- Holds the encoder's magnet on the rear end of a servo motor's shaft.
- Datum: the shaft's end face, 14 mm across, steel, with an M6 thread 10 mm deep.
- Magnet: a disc 6 mm across and 3 thick, magnetised across its diameter.
- A fixed circuit board faces it 11 mm from the datum. The magnet's face should stand 3 mm short of the board, where the sensor is, and run true to the shaft.
- The magnet's field must reach the sensor, not leak into the shaft.
- Speed up to 6000 rpm, about 95 °C, dry.
- Fitted by hand with the motor already assembled; 10,000 a year.

Steel round the magnet would draw its field away from the sensor, so the holder is brass, which also cuts fast. Hexagon bar, 12 mm across flats, gives the spanner its grip with no milling; the rest is turned from both ends.

The magnet's face has to stand 11 - 3 = 8 mm from the shaft. The hexagon takes 5 mm of that and a round nose the other 3, the magnet's thickness, so the magnet sits flush. Its back is then 5 mm from the steel. The pocket is 6.05 mm wide, enough for a film of glue while keeping the magnet central.

The M6 stud is 8 mm long and doesn't reach the end of the thread. Next to the shoulder it is relieved to 4.6 mm over 2 mm. Without this, the last turns of thread would hold the shoulder off the shaft's face, and that face is what sets the height and squares the magnet.

CAD program (OpenSCAD, mm):

```openscad
// Magnet holder.

$fn = 96;

TAIL_THREAD = 6;

HOLDER_AF = 12;
HOLDER_H = 8;
HOLDER_STUD = 8;
HOLDER_NOSE_D = 10;
HOLDER_RELIEF_D = 4.6;
HOLDER_RELIEF_W = 2;

TARGET_D = 6;
TARGET_T = 3;
GLUE_GAP = 0.05;

eps = 0.01;

module hexagon(af) {
    circle(r = af / 2 / cos(30), $fn = 6);
}

module stud() {
    stud = TAIL_THREAD / 2;
    neck = HOLDER_RELIEF_D / 2;
    rotate_extrude()
        polygon([
            [0, -HOLDER_STUD],
            [stud - 0.7, -HOLDER_STUD],
            [stud, 0.7 - HOLDER_STUD],
            [stud, -HOLDER_RELIEF_W],
            [neck, -HOLDER_RELIEF_W],
            [neck, eps],
            [0, eps]
        ]);
}

module holder() {
    difference() {
        union() {
            linear_extrude(HOLDER_H - TARGET_T)
                hexagon(HOLDER_AF);
            translate([0, 0, HOLDER_H - TARGET_T - eps])
                cylinder(d = HOLDER_NOSE_D, h = TARGET_T + eps);
            stud();
        }
        translate([0, 0, HOLDER_H - TARGET_T])
            cylinder(d = TARGET_D + GLUE_GAP, h = TARGET_T + eps);
    }
}

holder();
```
